Two servo motors in a robot's outer arm each drive a belt below them. Each needs a carrier that can be shifted to tension its belt. One design must serve both motors.

Datum: motor axis and the chassis's seats; +x points away from the driven wheel.
- Motor: flange 60 mm square, pilot 50 mm and 3 mm high, four 4.5 mm holes on a 70 mm circle at 45 degrees; 1.4 kg, shaft down.
- Chassis: flat seats with M4 threads at (−14, ±36.5) and (14, −36.5), in a pocket 88 mm wide.
- A fixed bar has its face at x 45, with an M4 thread at y 36, 33 mm up.
- The motor must go in 8 mm nearer to the driven wheel, and draw back 2 mm past its nominal place.
- Belt pull changes by 80 N at peak.
- Two per robot, 800 a year.

The plate has to slide, stay flat and be pulled by a screw 33 mm above it. One bent sheet does all three. It is 4 mm steel, laser cut and bent, with a flat part of 62 × 86 mm, thick enough to tap M4 for the motor's four screws and to house its 3 mm pilot in a 50.5 mm hole.

Three 4.5 mm slots lie over the chassis's threads. Each allows 10 mm of travel, set off by 3 mm, so the plate moves 8 mm toward the driven wheel and 2 mm away from it.

A tab, 14 mm wide and 40 mm high, is bent up at one corner. A screw through it draws the plate toward the bar. At y 36 its head lies beside the motor, where a spanner reaches it. The tab's outer face stands 6 mm from the bar, more than the 2 mm that it may move.

Turned by half a turn, the same plate serves the second motor. It is zinc plated.

The model, in CadQuery:

```python
"""Motor plate."""

import math
import cadquery as cq

CLEAR = {3: 3.4, 4: 4.5, 5: 5.5, 6: 6.6, 10: 11}  # ISO 273 clearance holes


def polar(radius, degrees):
    return radius * math.cos(math.radians(degrees)), radius * math.sin(math.radians(degrees))


def bolt_circle(d, count, start=0):
    return [polar(d / 2, start + k * 360 / count) for k in range(count)]


def both_sides(*spots):
    return [(x, side * y) for x, y in spots for side in (1, -1)]


SERVO_PILOT_D = 50
SERVO_BOLTS = bolt_circle(70, 4, 45)
MOTOR_PLATE_L, MOTOR_PLATE_W, MOTOR_PLATE_T, MOTOR_PLATE_BEND, MOTOR_PLATE_CORNER = 62, 86, 4, 4, 4
MOTOR_SLOTS = [*both_sides((-14, 36.5)), (14, -36.5)]
SLOT_SLACK, SLOT_PULL = 8, 2  # the motor goes in so much nearer to the driven pulley, to get the flange of its own pulley into the belt, and can be drawn so far back
TAB_W, TAB_H, TENSION_Y, TENSION_H = 14, 40, 36, 33
FITTING_PLAY = 0.5

TAB_X = MOTOR_PLATE_L / 2 + MOTOR_PLATE_BEND + MOTOR_PLATE_T
BEND_X, BEND_Z = MOTOR_PLATE_L / 2, MOTOR_PLATE_T + MOTOR_PLATE_BEND  # centre of the bend


def on_bend(radius):
    """The middle of the bend's arc of this radius."""
    x, z = polar(radius, -45)
    return BEND_X + x, BEND_Z + z


plate = (
    cq.Workplane("XY")
    .box(MOTOR_PLATE_L, MOTOR_PLATE_W, MOTOR_PLATE_T, centered=(True, True, False))
    .edges("|Z and (<X or <Y)")
    .fillet(MOTOR_PLATE_CORNER)
    .pushPoints([(0, 0)])
    .circle((SERVO_PILOT_D + FITTING_PLAY) / 2)
    .cutBlind(MOTOR_PLATE_T)
    .pushPoints([(x + (SLOT_SLACK - SLOT_PULL) / 2, y) for x, y in MOTOR_SLOTS])
    .slot2D(SLOT_SLACK + SLOT_PULL + CLEAR[4], CLEAR[4])
    .cutBlind(MOTOR_PLATE_T)
    .pushPoints(SERVO_BOLTS)
    .circle(4 / 2)
    .cutBlind(MOTOR_PLATE_T)
)

# the tab that the tension screw pulls on
tab = (
    cq.Workplane("XZ", origin=(0, MOTOR_PLATE_W / 2, 0))
    .moveTo(BEND_X, 0)
    .threePointArc(on_bend(MOTOR_PLATE_BEND + MOTOR_PLATE_T), (TAB_X, BEND_Z))
    .lineTo(TAB_X, TAB_H)
    .lineTo(TAB_X - MOTOR_PLATE_T, TAB_H)
    .lineTo(TAB_X - MOTOR_PLATE_T, BEND_Z)
    .threePointArc(on_bend(MOTOR_PLATE_BEND), (BEND_X, MOTOR_PLATE_T))
    .close()
    .extrude(TAB_W)
)
tension_hole = (
    cq.Workplane("YZ", origin=(TAB_X - MOTOR_PLATE_T, 0, 0))
    .moveTo(TENSION_Y, TENSION_H)
    .circle(CLEAR[4] / 2)
    .extrude(MOTOR_PLATE_T)
)

result = plate.union(tab).cut(tension_hole)
```
